A 5.5 g camera sits at the nose of a racing quadcopter and has to look 15° upward without shaking. Design what it rests on.

Take the deck's top as z = 0, nose toward −y. The camera's reference axis runs across the craft at y = −28, z = 15.3. Measured in the tilted camera, its 13 mm wide body has a flat underside 6.5 mm below that axis, from 3 mm ahead of it to 3.5 behind. Right behind the body stands a 1 mm circuit board, which reaches 11 mm below the axis. In the middle of its back a chip, 7 mm square, stands out by 1 mm and reaches 7 mm below the axis; the pad must stay clear of it.

The deck is 2 mm thick, ends at y = −34, and has a 5 mm square hole at (0, −28). Two 1.8 mm cable ties at x = ±5 pull the camera down; they go round the nose and through the deck at y = −22.6. In a crash the camera pushes with about 5 N. Quantity: 2,000 a year.

The pad should be firm enough to hold the angle, yet give a little under a blow, so it is moulded in a hard grade of TPU. It is a wedge 11 mm wide and 9.5 high at the front, with a seat sloped at 15°. The body covers about 59 mm² of seat, so 5 N presses with less than 0.1 MPa.

The circuit board hangs lower than the body. A 1 mm slot takes its lower edge and stops the camera from sliding forward or back.

Underneath, a 4.6 mm square key drops 1.5 mm into the deck's hole. It locates the pad and ends short of the underside. A toe, 8 mm wide and 2 high, lengthens the foot toward the nose and fits between the ties.

The mould parts across the middle, so front and back are drafted by 1° to each side.

The model, in CadQuery:

```python
"""Camera pad. z = 0 is the deck."""

import math
import cadquery as cq

BATTERY_H = 10
GUARD_FLOOR = 2
BATTERY_PAD_T = 3
BOTTOM_T = 2
BOTTOM_Z = GUARD_FLOOR + BATTERY_H + BATTERY_PAD_T
DECK = BOTTOM_Z + BOTTOM_T
KEY_SLOT, KEY_SLOT_Y = (5, 5, 0.5), -28  # for the key of the camera pad
CAMERA_AT, CAMERA_TILT = (0, -28, DECK + 15.3), 15
CAMERA_W, CAMERA_BOARD_Y, CAMERA_BOARD_Z, CAMERA_BOARD_T = 19, 3.5, -1.5, 1
HOLDER_W = 13
PAD_W, PAD_FRONT, PAD_BACK, PAD_HEEL, PAD_DRAFT = 11, -31.5, -24, 3.5, 1
PAD_TOE, PAD_TOE_Y, PAD_KEY_H = (8, 2), -33.6, 1.5  # width and height of the toe
CAMERA_PLACE = cq.Location(CAMERA_AT, (-CAMERA_TILT, 0, 0))
CAMERA_BACK = CAMERA_BOARD_Y + CAMERA_BOARD_T


def on_camera(x, y, z):
    return (CAMERA_PLACE * cq.Location((x, y, z))).toTuple()[0]


def spot(y, z):
    _, y, z = on_camera(0, y, z)
    return y, z - DECK


seat, edge, draft = -HOLDER_W / 2, CAMERA_BOARD_Z - CAMERA_W / 2, math.tan(math.radians(PAD_DRAFT))
heel, corner = spot(CAMERA_BACK, edge + PAD_HEEL), spot(CAMERA_BOARD_Y, seat)
lip = (PAD_FRONT, corner[1] + (corner[0] - PAD_FRONT) * math.tan(math.radians(CAMERA_TILT)))

pad = (
    cq.Workplane("YZ")
    .polyline([
        (PAD_FRONT, 0), (PAD_BACK, 0), (PAD_BACK, heel[1]), heel,
        spot(CAMERA_BACK, edge), spot(CAMERA_BOARD_Y, edge), corner, lip,
    ])
    .close()
    .extrude(PAD_W / 2, both=True)
)

# front and back are drafted from the middle
run = PAD_W / 2 * draft
plan = (
    cq.Workplane("XY")
    .polyline([
        (0, PAD_FRONT), (PAD_W / 2, PAD_FRONT + run), (PAD_W / 2, PAD_BACK - run),
        (0, PAD_BACK), (-PAD_W / 2, PAD_BACK - run), (-PAD_W / 2, PAD_FRONT + run),
    ])
    .close()
    .extrude(lip[1])
)

toe = (
    cq.Workplane("XY", origin=(0, PAD_TOE_Y, 0))
    .box(PAD_TOE[0], PAD_FRONT - PAD_TOE_Y + 1, PAD_TOE[1], centered=(True, False, False))
)
key = (
    cq.Workplane("XY", origin=(0, KEY_SLOT_Y, 0))
    .rect(KEY_SLOT[0] - 0.4, KEY_SLOT[1] - 0.4)
    .extrude(-PAD_KEY_H)
)

result = pad.intersect(plan).union(toe).union(key)
```
